Two spring balancers help lift a robot's arm, and each is a steel can in which a rod pulls a plate against a coil spring. This part closes the can where the rod comes out: 120 a year. The can is 290 mm across and 258.8 inside, and this end never needs opening. The spring, 254 mm outside and 202 inside, presses on the part with up to 15.3 kN. The 36 mm rod slides about 260 mm in a bush 40 mm across and 30 long, and needs a wiper of 52 x 7 mm against metal dust. Air must pass as the plate moves. The eye on the rod comes to within 70 mm of the can's end.

As this end stays shut, the lid is welded on, in weldable S355, with the can's own 290 mm diameter. The spring bears close to the can's wall, so 15.3 kN hardly bends a 25 mm disc.

Bush and wiper need more length than the disc has. A boss 64 mm across carries the bore on to 40 mm in all: 33 mm at 40 mm diameter for the bush, then a 52 mm seat, 7 deep, for the wiper at the outer end. That leaves 30 mm to the rod's eye at its nearest.

Four 11 mm holes on a 200 mm circle let the air in and out, at the spring's inner edge where it covers them only in part.

Every face but the vents is round about the rod, so the lid is turned and then drilled.

The part in CadQuery (millimetres):

```python
"""Rod lid."""

import cadquery as cq

LEAD_IN = 1
CAN_D = 290
LID_T = 25
VENT_PCD = 200
VENT_D = 11
ROD_D = 36
ROD_WIPER_D, ROD_WIPER_WIDTH = 52, 7
ROD_WIPER_SEAT = LID_T + 8
ROD_BOSS = ROD_WIPER_SEAT + ROD_WIPER_WIDTH
ROD_BOSS_D = 64

# Lid with its boss, rod bore and wiper seat
lid = (
    cq.Workplane("XY")
    .circle(CAN_D / 2)
    .extrude(LID_T)
    .union(cq.Workplane("XY").circle(ROD_BOSS_D / 2).extrude(ROD_BOSS))
    .faces(">Z")
    .workplane()
    .cboreHole(ROD_D + 4, ROD_WIPER_D, ROD_WIPER_WIDTH)
)

# Chamfers on the rim, both ends of the rod bore and the top of the boss
lid = (
    lid.edges(cq.selectors.RadiusNthSelector(-1))
    .add(lid.edges(cq.selectors.RadiusNthSelector(0)))
    .add(lid.faces(">Z").edges())
    .chamfer(LEAD_IN / 2)
)

# Vent holes
vents = (
    cq.Workplane("XY", origin=(0, 0, -1))
    .polarArray(VENT_PCD / 2, 45, 360, 4)
    .circle(VENT_D / 2)
    .extrude(LID_T + 2)
)

result = lid.cut(vents)
```
